We need the back of a battery module's case, which carries all its connections and draws off with the breaker still wired. 2,000 a year.

Seen from behind, (right, up) from the case's centreline and underside:

- breaker recess 77 x 97 at (168, 66), screws at (±33.5, 55) and (±30, -55) from its centre
- cord gland, 24 across, at (101, 102), on a plate behind with screws at (±16.5, ±14); the cord is pulled with 100 N
- DC socket 12 x 42 at (103, 33.5), screws at (±11, 0), its cover's at (7, ±27)
- fuse holder 35.6 x 45 at (5.5, 64.5), fixed in the case and not to this panel; cover screws at (0, ±38)
- snap-ins 27.5 x 20 at (54.5, 84) and 32.5 x 24.8 at (54.5, 42.5); 11 mm reset breaker at (54.5, 107.5)

Case: 430.6 wide inside, narrowing to 427.7 from height 114 up, floor top 1.2, cover underside 130.8. Its screws enter the sides 63.8 ahead of the panel at height 17, the floor 8.5 ahead at x = 3 and 62, and a cover tab at (0, 124.5).

Earth path: 0.1 ohm.

Breaker, sockets and gland all sit on this one sheet, so they can be fitted on a bench and go in together. It is 1.2 mm DC01, turret punched, folded and powder coated. Threads and contact faces are masked, so the case screws also earth it.

The sides fold forward by 71.8 mm to reach the case's side screws. A foot 85 mm wide takes the two floor screws, and a 10 mm flange lies under the cover. All these screws turn into tapped collars, 2.4 mm of thread in 1.2 mm sheet, so no loose nuts are needed behind a closed case.

The gland passes a 25 mm hole. Its plate lies behind, so a 100 N pull presses the plate against the panel instead of loading the screws.

Recess, gland plate and DC socket get countersunk holes, which keep the outside flush. The threads for the two covers stand inwards, so the covers lie flat. The fuse holder has 1 mm of air all round.

The part in build123d (millimetres):

```python
"""Rear panel."""

from build123d import *

W, H, D = 433, 132, 660
T, R = 1.2, 1.2  # sheet thickness and inside bend radius
RELIEF, LAP = 3, 14  # corner relief and depth of the foot
COLLAR = 1.2  # height of tapped collars
SINK_D, SINK_H = 5.5, 0.8
REAR = D - T
INSIDE = W / 2 - T
EDGE = INSIDE - RELIEF
SKIRT, JOG = 12.5, T + 0.25
JOG_RUN = 5  # height over which the case's sides step in by JOG, below the cover's skirt
FLANGE_TOP = H - SKIRT - JOG_RUN - 1
COVER_SCREW_Z = 124.5
PANEL_SCREW = (595, 17)
WELL_AT = (168, H / 2)
WELL_W = 77
WELL_H = 97
WELL_SCREWS = [(-33.5, 55), (33.5, 55), (-30, -55), (30, -55)]
POLE = 17.8
NOSE = 45
GLAND_AT = (101, 102)
GLAND_SCREWS = [(x, y) for x in (-16.5, 16.5) for y in (-14, 14)]
INPUT_AT = (103, 33.5)
INPUT_SCREWS = [(7, -27), (7, 27)]
SOCKET_W, SOCKET_H, SOCKET_SCREWS = 12, 42, [(-11, 0), (11, 0)]
RESET_AT, INLET_AT, OUTLET_AT = [(54.5, z) for z in (107.5, 84, 42.5)]
INLET_HOLE = (27.5, 20)
OUTLET_HOLE = (32.5, 24.8)
FUSE_AT = (5.5, 64.5)
HOOD_SCREWS = [(0, -38), (0, 38)]
DOWN = (Align.CENTER, Align.CENTER, Align.MAX)
CUT = Mode.SUBTRACT


def on_sides(points, x=W / 2):
    return [Pos(s * x, y, z) * Rot(0, s * 90, 0) for s in (-1, 1) for y, z in points]


FLIP = Rot(180, 0, 0)
PANEL = Pos(0, REAR, 0) * Rot(90, 180, 0)
TAB_SEAT = PANEL * Pos(0, COVER_SCREW_Z, T)
FLOOR_SEATS = [Pos(x, REAR - 8.5, 0) * FLIP for x in (-62, -3)]


def folded(axis, start, end, *path):
    """A strip from start to end along axis, folded to path; the metal lies to the left of the path."""
    plane = {"x": Plane.YZ.offset(start), "y": Plane.XZ.offset(-end), "z": Plane.XY.offset(start)}[axis]
    with BuildPart() as strip:
        with BuildSketch(plane):
            with BuildLine():
                Polyline(path)
                offset(amount=T, side=Side.LEFT, kind=Kind.INTERSECTION)
            make_face()
        extrude(amount=end - start, dir=plane.z_dir)
        for a, b, c in zip(*[map(Vector, path[i:]) for i in range(3)]):
            for radius, corner in zip((R + T, R) if (b - a).cross(c - b).Z > 0 else (R, R + T),
                                      strip.edges().filter_by(Axis(plane.location)).sort_by_distance(plane.from_local_coords(b))):
                fillet(strip.edges().sort_by_distance(corner.center())[0], radius)
    return strip.part


def pierce(places, d, depth=T):
    with Locations(*places):
        Cylinder(d / 2, depth, align=DOWN, mode=CUT)


def window(places, w, h):
    with Locations(*places):
        Box(w, h, 2 * T, mode=CUT)


def countersink(places):
    pierce(places, SINK_D - 2 * SINK_H)
    with Locations(*places):
        Cone(SINK_D / 2 - SINK_H, SINK_D / 2, SINK_H, align=DOWN, mode=CUT)


def collar(places, under=T, thread=3):
    """Extruded and tapped holes in the sheet that lies so far under each screw's seat."""
    with Locations(*places), Locations((0, 0, -under)):
        Cylinder((thread + T) / 2, T + COLLAR, align=DOWN)
        Cylinder(thread / 2, T + COLLAR, align=DOWN, mode=CUT)


side, reach, foot = W / 2 - JOG, PANEL_SCREW[0] - REAR - 8, (-10, 75)
with BuildPart() as p:
    add(folded("y", T + RELIEF, FLANGE_TOP, (side, reach), (side, 0), (-side, 0), (-side, reach)))
    add(folded("x", -EDGE, EDGE, (H - T, -10), (H - T, 0), (T + 0.2, 0)))
    window([(sum(foot) / 2, T)], foot[1] - foot[0] + 2 * RELIEF, 2 * RELIEF)
    add(folded("x", *foot, (LAP, 0), (T, 0), (T, -LAP)))
    with Locations(PANEL.inverse()):
        collar(FLOOR_SEATS + [TAB_SEAT])
        collar(on_sides([PANEL_SCREW]), under=JOG)
    with Locations(WELL_AT):
        window([(0, 0)], WELL_W, WELL_H)
        countersink(WELL_SCREWS)
    with Locations(GLAND_AT):
        pierce([(0, 0)], 25)
        countersink(GLAND_SCREWS)
    with Locations(INPUT_AT):
        window([(0, 0)], SOCKET_W + 0.4, SOCKET_H + 0.4)
        countersink(SOCKET_SCREWS)
        collar(INPUT_SCREWS, under=0)
    with Locations(FUSE_AT):
        window([(0, 0)], 2 * POLE + 2, NOSE + 2)
        collar(HOOD_SCREWS, under=0)
    window([INLET_AT], *INLET_HOLE)
    window([OUTLET_AT], *OUTLET_HOLE)
    pierce([RESET_AT], 11.2)

result = p.part
```
